Two of these plates, 74 mm apart, form the fork on a glazing robot's head, and are carried by the flat front face, 128 mm across, of a steel spindle. Vacuum yokes plug in between them on a 25 mm cross pin, 50 mm ahead of that face on the spindle's axis. A 16 mm pin on an 82 mm radius about it sets the yoke straight or at 22.5°, 45° or 82° either way. A load hook can hang from the 45° position instead, with 7 kN. A yoke puts 5.7 kN on the pair, 330 mm ahead of the face. Outdoor use; 200 plates a year.

The yoke decides the strength: 5.7 kN × 0.33 m = 1.9 kN m where the plates meet the spindle. At 41 mm off its axis the face is 98 mm high, so two 8 mm plates give 2 × 8 × 98² / 6 = 25,600 mm³ there, or 73 MPa. S355 of 8 mm welds well and leaves a good margin.

The front is a half circle of 100 mm radius about the cross pin. That leaves 10 mm of metal outside every index hole. The hook's 3.5 kN per plate shears 2 × 10 × 8 = 160 mm², only 22 MPa. The yoke loads these holes harder: its index pin takes 5.7 kN × 280 mm / 82 mm = 19.5 kN, or 9.7 kN per plate. That pushes along the arc, where at least 15.7 mm of metal to the next hole gives 2 × 15.7 × 8 = 251 mm², and 39 MPa. Behind the pin the plate runs straight back at full height, so the 82° holes keep their metal too.

Holes are 26 and 16.3 mm, loose enough to plug in by hand. There is also an 8 mm hole 26 mm ahead of the centre. The plate is laser cut and zinc plated after welding. The laser leaves its cut edges sharp where hands plug in the yokes, so all of them, the holes' too, are broken by 0.3 mm with a brush before welding.

The model, in CadQuery:

```python
"""Yoke plate. X runs forward along the spindle's axis, from the head's tilt axis 137 mm behind the spindle's front face; Z is the thickness."""

import math
import cadquery as cq

YOKE_CENTRE = 187
YOKE_R = 100
YOKE_HOLE_R = 82
EDGE_BREAK = 0.3  # on all cut edges, for the hands that plug in the yokes


def polar(radius, angle):
    return radius * math.cos(math.radians(angle)), radius * math.sin(math.radians(angle))


back, tip = YOKE_CENTRE - 50, YOKE_CENTRE + YOKE_R
plate = (
    cq.Workplane("XY")
    .moveTo(back, -YOKE_R)
    .lineTo(YOKE_CENTRE, -YOKE_R)
    .threePointArc((tip, 0), (YOKE_CENTRE, YOKE_R))
    .lineTo(back, YOKE_R)
    .close()
    .extrude(8)
    .edges("|Z and <X")
    .fillet(22)
)
plate = (
    plate.faces(">Z")
    .workplane(origin=(YOKE_CENTRE, 0, 0))
    .hole(26)
    .pushPoints([(26, 0)])
    .hole(8)
    .pushPoints([polar(YOKE_HOLE_R, angle) for angle in (-82, -45, -22.5, 0, 22.5, 45, 82)])
    .hole(16.3)
)
plate = plate.faces("|Z").edges().chamfer(EDGE_BREAK)  # brushed before welding

result = plate
```
